A push-to-latch bath plug is held shut by a small link between its fixed housing and its sliding plunger. Heights are from the housing's base, distances from its axis.

- Housing: a flat at 7.5 mm, with a 1.1 mm pivot hole at height 2.8 running in to 3.8 mm. A window 6.8 mm wide and 3.2 mm high is centred at 29.5.
- Plunger: 12.9 mm across, with a track 1.2 mm wide. The link's free end works in it at height 30, on floors 4.4 to 3.65 mm from the axis, and swings 2.3 mm to each side.
- A spring band presses the link inward from outside.
- Latched, it holds 18 N in tension, on a floor at 3.9 mm.
- Wet and greased, for the life of the bath.
- 50,000 a year.

Two legs and a straight shank make the whole link, so it is bent from 1 mm spring-temper stainless 301 on a wire former, with both legs to the same side. The wire fits the 1.1 mm hole and the 1.2 mm track.

The shank is 27.2 mm between the legs, from the pivot to the track. Over that length a swing of 2.3 mm is only 5°, so the tip moves almost straight across. The pivot leg is 5 mm long and the tip leg 4.3 mm. That holds the shank 0.8 mm off the flat on the highest floor, enough to follow the track 0.75 mm down.

Latched, 18 N acts about 3 mm from the shank's line: 18 x 3 / 0.098 = 550 MPa in straight wire. The tight curve of the bend raises that by a third on its inside, to about 730 MPa, which is why soft wire won't do. The bends have a centreline radius of 1.5 mm, gentle enough for hard wire.

CAD program (FreeCAD, mm):

```python
"""Hook (the link), from where the centrelines of its shank and pivot leg meet: 2.8 above the housing's base and 8.8 from its axis, which lies toward +Y."""

import math

import FreeCAD as App
import Part
from FreeCAD import Vector

FLAT = 7.5
PIVOT_Z, TIP_Z, WIRE, WIRE_BEND, PIVOT_LEG, HOOK_GAP = 2.8, 30, 1, 1.5, 5, 0.8  # the gap over its flat lets the hook follow the steps down
TRACK_FLOOR = 4.4
HOOK_Y, HOOK_L = -FLAT - HOOK_GAP - WIRE / 2, TIP_Z - PIVOT_Z
TIP_LEG = -HOOK_Y - TRACK_FLOOR - 0.1

mid = WIRE_BEND * (1 - math.sqrt(0.5))
path = Part.Wire([
    Part.LineSegment(Vector(0, PIVOT_LEG, 0), Vector(0, WIRE_BEND, 0)).toShape(),
    Part.Arc(Vector(0, WIRE_BEND, 0), Vector(0, mid, mid), Vector(0, 0, WIRE_BEND)).toShape(),
    Part.LineSegment(Vector(0, 0, WIRE_BEND), Vector(0, 0, HOOK_L - WIRE_BEND)).toShape(),
    Part.Arc(Vector(0, 0, HOOK_L - WIRE_BEND), Vector(0, mid, HOOK_L - mid), Vector(0, WIRE_BEND, HOOK_L)).toShape(),
    Part.LineSegment(Vector(0, WIRE_BEND, HOOK_L), Vector(0, TIP_LEG, HOOK_L)).toShape(),
])

profile = Part.Wire(Part.makeCircle(WIRE / 2, Vector(0, PIVOT_LEG, 0), Vector(0, -1, 0)))
hook = path.makePipeShell([profile], True, False)

result = hook
Part.show(result)
```
